- Turns a vehicle's steering shaft under the pull of a spring, and tells a sensor when the steering is near straight.
- Shaft: 25 mm, with two flats 21 mm apart; a nut 30 mm across flats clamps this part on it.
- Spring: hooked on a 16 mm post, welded on top of this part 70 mm from the shaft's axis, on a line parallel to the flats. It pulls up to 860 N, 32 mm above the top face.
- Sensor: inductive, range 4 mm, its nose 44 mm from the axis and level with this part's middle. With the steering straight it lies 105° clockwise from the post, seen from above.
- The sensor must see metal up to 35° of steering either way, and none beyond.
- Swing: 90° in all. Dry indoor use, 300 a year.

One flat piece can do both jobs, so I cut hub, arm and sensor vane together from S235 plate.

The thickness follows from the spring, which pulls above the plate and tips the arm. With 8 mm plate the pull acts 36 mm above the middle: 860 × 36 = 31 N m. Taken wholly as bending on the 28 mm arm, that is 104 MPa. Bending in the plate's own plane adds about 30 MPa, and the sum stays well under the yield of 235 MPa. A 5 mm plate would reach about 254 MPa and bend.

The hub is 48 mm across and gives the nut a full seat. The hole is 25.3 mm with flats 21.2 mm apart, so it drops over the shaft and still carries the torque.

The vane is a sector of 70°, centred 105° from the arm, with a radius of 42 mm. It passes the sensor at 2 mm. Beside it the edge falls back to the hub, 20 mm from the nose and far out of range. The lever is zinc plated after its post is welded on.

The part in OpenSCAD (millimetres):

```openscad
// Steering lever.

$fn = 96;

B6005 = [25, 47, 12];
WELD_PLAY = 0.3;  // the cut hole's play on the shaft, on the diameter; the nut clamps this joint, no weld
STEER_IN = 60;
STEER_OUT = 30;
FORK_T = 8;
KINGPIN_FLATS = 21;
LEVER_R = 70;
LEVER_W = 28;
LEVER_HUB = 48;
LEVER_SET = (STEER_IN - STEER_OUT) / 2;
SLOW_ANGLE = 35;
VANE_R = 42;

eps = 0.01;

module vane() {
    steps = 28;
    start = -90 - LEVER_SET - SLOW_ANGLE;
    polygon(concat(
        [[0, 0]],
        [for (i = [0 : steps])
            let (a = start + 2 * SLOW_ANGLE * i / steps)
            VANE_R * [cos(a), sin(a)]]
    ));
}

module arm() {
    hull() {
        circle(d = LEVER_W);
        translate([LEVER_R, 0]) circle(d = LEVER_W);
    }
}

module kingpin_hole() {
    intersection() {
        circle(d = B6005[0] + WELD_PLAY);
        square([LEVER_HUB, KINGPIN_FLATS + 0.2], center = true);
    }
}

difference() {
    linear_extrude(FORK_T)
        union() {
            vane();
            circle(d = LEVER_HUB);
            arm();
        }
    translate([0, 0, -eps])
        linear_extrude(FORK_T + 2 * eps)
            kingpin_hole();
}
```
